- Inner lining of the front pillar beside a clean bench's right window. It carries two mains outlets and hides their cables.
- Datum: worktop surface, cabinet front, and the lining's face towards the work.
- The pillar's outer sheets exist: a front flange, its inner face 1.2 mm back, and a side wall, its inner face 48.8 mm outwards. The window opening begins 62 mm back.
- The ceiling is 590 mm up; cables come down through it. The worktop's end is sealed against the lining by a bead reaching 8.2 mm down.
- Outlets: 31 mm back, 145 and 230 mm up. Flange 50 × 50 mm, M3 screws on a 38 mm square, body 41 mm across, reaching 23 mm behind the face.
- The pane's strip is screwed to the window side, M4, 28 mm outwards, 87.5, 287.5 and 487.5 mm up.
- Meets germicidal UV, splashes and 70% ethanol. 400 a year.

Two sides of the pillar are already there, so the lining only needs the other two.

- **Form:** an angle of 1.2 mm DC01 with legs of 60.8 and 48.8 mm, laser-cut and folded once. Its edges meet the front flange and the side wall, and welding closes a box. Powder coat protects it.
- **Length:** 605 mm, from the ceiling to 15 mm below the worktop surface. The sealant bead is backed over its full depth.
- **Outlets:** two 42 mm holes, which leave the outlet bodies 0.5 mm all round. Each hole leaves 6.8 mm of flat sheet before the bend.
- **Cable room:** the box is 47.6 mm deep behind the sheet, and the outlets end 25.8 mm from the side wall.
- **Screws:** eight 4.2 mm holes for M3 clinch nuts hold the outlets, and three of 5.4 mm for M4 nuts hold the glazing strip. The sheet is too thin to tap.

The model, in FreeCAD:

```python
"""Socket jamb.

x runs outwards from the face towards the work, y back from the window side
(62 mm behind the cabinet front), z up from mid-height (287.5 mm above the worktop surface).
"""

import math

import FreeCAD as App
import Part
from FreeCAD import Vector

WIDTH = 1800
T = 1.2
BEND_R = 2                                 # inside radius of the bends
DECK_Z = 1330
POST_W = 50
OUTER_X, INNER_X = WIDTH / 2, WIDTH / 2 - POST_W
SEAL_GAP = 2
REVEAL_H = 535
JAMB_W = 62
LEDGE_H = 35
WINDOW_Z = DECK_Z - LEDGE_H - REVEAL_H / 2
GLASS = 5
PANE_X = OUTER_X - SEAL_GAP - GLASS
SOCKET_Z = (970, 885)
SOCKET_CUT = 42
SOCKET_PITCH = 38
CLINCH_HOLE = {3: 4.2, 4: 5.4}
SIDES = (1, -1)
REAR, RIGHT = Vector(0, 1, 0), Vector(1, 0, 0)


def corners(dx, dy):
    return [(i * dx / 2, j * dy / 2) for i in SIDES for j in SIDES]


def lining(wall, length):
    flange = POST_W - T
    c = T + BEND_R                         # both bend radii are centred on (c, -c)
    z = -length / 2

    def bend(r):
        m = r * math.sqrt(0.5)
        return Part.Arc(Vector(c, r - c, z), Vector(c - m, m - c, z), Vector(c - r, -c, z))

    def line(a, b):
        return Part.LineSegment(Vector(*a, z), Vector(*b, z))

    outline = [
        line((flange, 0), (c, 0)),
        bend(c),
        line((0, -c), (0, -wall)),
        line((0, -wall), (T, -wall)),
        line((T, -wall), (T, -c)),
        bend(BEND_R),
        line((c, -T), (flange, -T)),
        line((flange, -T), (flange, 0)),
    ]
    wire = Part.Wire([curve.toShape() for curve in outline])
    return Part.Face(wire).extrude(Vector(0, 0, length))


def hole(x, y, z, way, d):
    return Part.makeCylinder(d / 2, 8, Vector(x, y, z) - way * 4, way)


holes = []
for socket_z in SOCKET_Z:
    y, z = -JAMB_W / 2, socket_z - WINDOW_Z
    holes.append(hole(0, y, z, RIGHT, SOCKET_CUT))
    for dy, dz in corners(SOCKET_PITCH, SOCKET_PITCH):
        holes.append(hole(0, y + dy, z + dz, RIGHT, CLINCH_HOLE[3]))

strip_x = PANE_X - SEAL_GAP - INNER_X
for z in (-200, 0, 200):
    holes.append(hole(strip_x - 13, 0, z, REAR, CLINCH_HOLE[4]))

jamb = lining(JAMB_W - T, REVEAL_H + 2 * LEDGE_H)

result = jamb.cut(holes)
Part.show(result)
```
